- Houses an ultrasonic sensor beside a robot's camera pedestal; one stands on each side, and one design should do for both.
- Datum: the pedestal's flat side face, at its middle fore and aft; x forward, y outward, z up from the wing's mid-height.
- Pedestal side: 3 mm aluminium sheet, 154 mm long, flat only from x −71 forward. Its cable hole, 14 mm across, is at x 5, z 0.
- The sensor sits in a 19 mm hole, with a 25 mm flange outside and 16 mm of body inside. It must look level and 14° outward, from 37 mm beside the pedestal.
- A separate 2 mm plate closes the housing's open face.
- Rain and dust, IP54; only its own weight loads it.
- 120 a year.

The pedestal is aluminium sheet, so the wing is too: 2 mm 5052, laser-cut, bent and welded on, which also seals it.

It is a tray with a flat base and three upright walls, left open toward the pedestal, where the lead comes through. The front wall is swept back by 14°, so the sensor's hole is simply drilled square to it and the sensor looks where it should without a wedge.

The tray is 148 mm long. Its back stands at x −71, where the pedestal's flat begins, so that the weld has no gap to bridge. It reaches 67 mm out and, with its plate, is 42 mm high.

The hole lies at mid-height of the closed wing. Turned upside down, the same piece therefore fits the other side, with its sensor at the same height. The corner seams left by bending are welded shut.

The part in build123d (millimetres):

```python
"""Wing."""

import math
from functools import cache
from build123d import *

SONAR_D = 19
WING = (154, 67, 42)
WING_SWEEP = 14
WING_T = 2
WING_BACK = -71  # its back stands 6 forward, off the pedestal's bend
WING_SONAR_Y = 37
UP = (Align.CENTER, Align.CENTER, Align.MIN)
Z = Vector(0, 0, 1)


def sin(degrees):
    return math.sin(math.radians(degrees))


def cos(degrees):
    return math.cos(math.radians(degrees))


def tan(degrees):
    return math.tan(math.radians(degrees))


def at(point, z=Z, x=None):
    """A place with its z axis, and its x axis where that matters."""
    return Location(Plane(point, x_dir=x, z_dir=z))


def deeper(places, depth):
    return [p * Pos(0, 0, -depth) for p in places]


def boss(d, z0, z1, places=(Location(),), mode=Mode.ADD):
    with Locations(*deeper(places, -z0)):
        Cylinder(d / 2, z1 - z0, align=UP, mode=mode)


def drill(places, d, depth):
    boss(d, -depth, 0, places, Mode.SUBTRACT)


def normal_of(wall):
    return sum((a.cross(b) for a, b in zip(wall, wall[1:] + wall[:1])), Vector()).normalized()


def shared_edge(first, second):
    """Which edges of two walls lie on one line and overlap, and whether they run the same way."""
    for i, (a, b) in enumerate(zip(first, first[1:] + first[:1])):
        way = (b - a).normalized()
        for k, (c, d) in enumerate(zip(second, second[1:] + second[:1])):
            low, high = sorted(((c - a).dot(way), (d - a).dot(way)))
            if max((p - a).cross(way).length for p in (c, d)) < 1e-4 and min(high, (b - a).length) - max(low, 0) > 1:
                return i, k, (d - c).dot(way) > 0


def fold(t, outward, *walls):
    """Sheet of thickness t, bent at a radius of t. Each wall is given by its corners on the outer face, which in the first wall looks outward.
    A wall is bent from the first earlier one that it meets; where it meets another, a seam is left."""
    walls = [[Vector(p) for p in wall] for wall in walls]
    if normal_of(walls[0]).dot(Vector(outward)) < 0:
        walls[0].reverse()
    setback, bends = [[0] * len(wall) for wall in walls], []
    for j in range(1, len(walls)):
        met = [i for i in range(j) if shared_edge(walls[i], walls[j])]
        if shared_edge(walls[met[0]], walls[j])[2]:
            walls[j].reverse()
        for i in met:
            edge, other, _ = shared_edge(walls[i], walls[j])
            n, m = normal_of(walls[i]), normal_of(walls[j])
            convex = n.cross(m).dot(walls[i][(edge + 1) % len(walls[i])] - walls[i][edge]) > 0
            radius = t * (1 + convex) if i == met[0] else t * convex + 0.2
            setback[i][edge] = setback[j][other] = radius * tan(n.get_angle(m) / 2)
            if i == met[0]:
                bends.append((i, edge, j, other, convex))
    flats = []
    for wall, backs in zip(walls, setback):
        n, ways = normal_of(wall), [(b - a).normalized() for a, b in zip(wall, wall[1:] + wall[:1])]
        flats.append([p + (ways[k - 1] * backs[k] - ways[k] * backs[k - 1]) / ways[k].cross(ways[k - 1]).dot(n) for k, p in enumerate(wall)])
        extrude(Face(Wire.make_polygon(flats[-1])), amount=t, dir=-n)
    for i, edge, j, other, convex in bends:
        n, m = normal_of(walls[i]), normal_of(walls[j])
        start, way = flats[i][edge], (flats[i][(edge + 1) % len(flats[i])] - flats[i][edge]).normalized()
        ends = sorted((p - start).dot(way) for p in (start, flats[i][(edge + 1) % len(flats[i])], flats[j][other], flats[j][(other + 1) % len(flats[j])]))
        a, b = start + way * ends[1], start + way * ends[2]
        revolve(Face(Wire.make_polygon([a, b, b - n * t, a - n * t])), Axis(a - n * 2 * t if convex else a + n * t, n.cross(m)), n.get_angle(m))


WING_SONAR = at((WING[0] / 2 - WING_SONAR_Y * tan(WING_SWEEP), WING_SONAR_Y, 0), (cos(WING_SWEEP), sin(WING_SWEEP), 0))


def wing_corner(y):
    """On the swept front, so far out from the pedestal."""
    return WING[0] / 2 - y * tan(WING_SWEEP), y


WING_OUTLINE = [(WING_BACK, 0), wing_corner(0), wing_corner(WING[1]), (WING_BACK, WING[1])]


@cache
def make_wing():
    """A folded tray, open toward the pedestal; its plate closes it."""
    base, rim = -WING[2] / 2, WING[2] / 2 - WING_T
    edges = [(wing_corner(0.5), WING_OUTLINE[2]), WING_OUTLINE[2:], (WING_OUTLINE[3], WING_OUTLINE[0])]
    with BuildPart() as wing:
        fold(WING_T, -Z, [(*p, base) for p in WING_OUTLINE], *[[(*a, base), (*b, base), (*b, rim), (*a, rim)] for a, b in edges])
        drill([WING_SONAR], SONAR_D, WING_T)
    return wing.part


result = make_wing()
```
